The flashing beacon on top of our underwater vehicle needs something to hold it down and guard its lens. The beacon stands upright on a flat seat in a black PVC fairing. From that seat, its 26 mm body rises 45 mm to a flat shoulder. On the shoulder stands the lens, 17.6 mm across, straight for 4 mm and then rounded over for another 3 mm. The rounded part must stay visible.

The seat has six M3 threads, right through the PVC, which is 6.9 mm thick at its thinnest there, on a 16 mm radius, the first at 30 degrees. Nothing can be fixed to the beacon itself. Expect about 11 N of drag at 3 m/s, sea water, and knocks from slings and boat hooks. One per vehicle, 30 a year.

The beacon has no holes of its own, so it has to be clamped between its seat and a ring on its shoulder. Long M3 screws run down outside the body into the six threads.

I turn the ring from 316 bar, which stands up to sea water and knocks bare. It is 40 mm across and 5 mm high. A recess 26.2 mm wide and 1 mm deep drops over the body's top and centres the ring. Its floor lands on the shoulder, so the ring's underside hangs 44 mm above the seat and the screws pull only on the beacon.

The 18 mm opening clears the lens by 0.2 mm all round. The top face lies 4 mm above the shoulder, level with the end of the lens's straight part, so only the rounded part shows. The screw heads stand as high as its crown. They take a knock from the side first, but share a flat one from above with the lens.

Six 3.4 mm holes leave 2.3 mm of metal outside them. The top edge is chamfered 1 mm, so slings slide off.

The part in build123d (millimetres):

```python
"""Beacon ring. z = 0 is its underside, 44 mm above the beacon's seat."""

import math
from build123d import *

CLEARANCE = {3: 3.4, 4: 4.5, 5: 5.5, 6: 6.6, 8: 9}
BEACON_SCREW_R = 16
BEACON_RING_H = 5


def polar(r, angle):
    return r * math.cos(math.radians(angle)), r * math.sin(math.radians(angle))


def frame(origin, z_dir, x_dir=None):
    return Location(Plane(origin, x_dir=x_dir, z_dir=z_dir))


def outline(points):
    """A closed face through (a, b) points; (a, b, r) is reached by an arc of radius r, clockwise if r is positive."""
    edges = []
    for start, end in zip(points, [*points[1:], points[0][:2]]):
        a, b = Vector(*start[:2]), Vector(*end[:2])
        if a == b:
            continue
        if len(end) == 2:
            edges.append(Edge.make_line(a, b))
        else:
            rise = abs(end[2]) - math.sqrt(end[2] ** 2 - (b - a).length ** 2 / 4)
            left = Vector(0, 0, 1).cross(b - a).normalized()
            edges.append(Edge.make_three_point_arc(a, (a + b) / 2 + left * math.copysign(rise, end[2]), b))
    return Face(Wire(edges))


def turned(points, axis=Axis.Z):
    """A body of revolution from its half section (radius, place along the axis)."""
    with BuildPart() as body:
        with BuildSketch(Plane.XZ if axis == Axis.Z else Plane.XY):
            add(outline(points))
        revolve(axis=axis)
    return body.part


def hole(at, along, d, depth, **more):
    return dict(at=tuple(at), along=tuple(along), d=d, depth=depth, **more)


def drill(holes):
    """Takes the holes out of the piece that is being built; a depth is that of the full diameter."""
    tools = []
    for h in holes:
        r, depth = h.get("ream", h["d"]) / 2, h["depth"]
        wall = [(r, depth), (0, depth + 0.6 * r)]
        if "tap" in h:
            wall = [(h["tap"] / 2, 0), (h["tap"] / 2, h["tap_depth"]), (r, h["tap_depth"]), *wall]
        elif "countersink" in h:
            wall = [(h["countersink"] / 2, 0), (r, h["countersink"] / 2 - r), *wall]
        elif "counterbore" in h:
            wide, deep = h["counterbore"]
            wall = [(wide / 2, 0), (wide / 2, deep), (r, deep), *wall]
        else:
            wall = [(r, 0), *wall]
        section = Plane.XZ * outline([(0, -0.2), (wall[0][0], -0.2), *wall[1:]] if wall[0][0] == wall[1][0] else [(0, -0.2), (wall[0][0], -0.2), *wall])
        tools.append(frame(h["at"], h["along"]) * Solid.revolve(section, 360, Axis.Z))
    if tools:
        add(tools, mode=Mode.SUBTRACT)


DOWN = (0, 0, -1)
BEACON_RING = [(13.1, 0), (20, 0), (20, BEACON_RING_H - 1), (19, BEACON_RING_H), (9, BEACON_RING_H), (9, 1), (13.1, 1)]
BEACON_RING_HOLES = [hole((*polar(BEACON_SCREW_R, 30 + 60 * k), BEACON_RING_H), DOWN, CLEARANCE[3], BEACON_RING_H + 1) for k in range(6)]

with BuildPart() as ring:
    add(turned(BEACON_RING))
    drill(BEACON_RING_HOLES)

result = ring.part
```
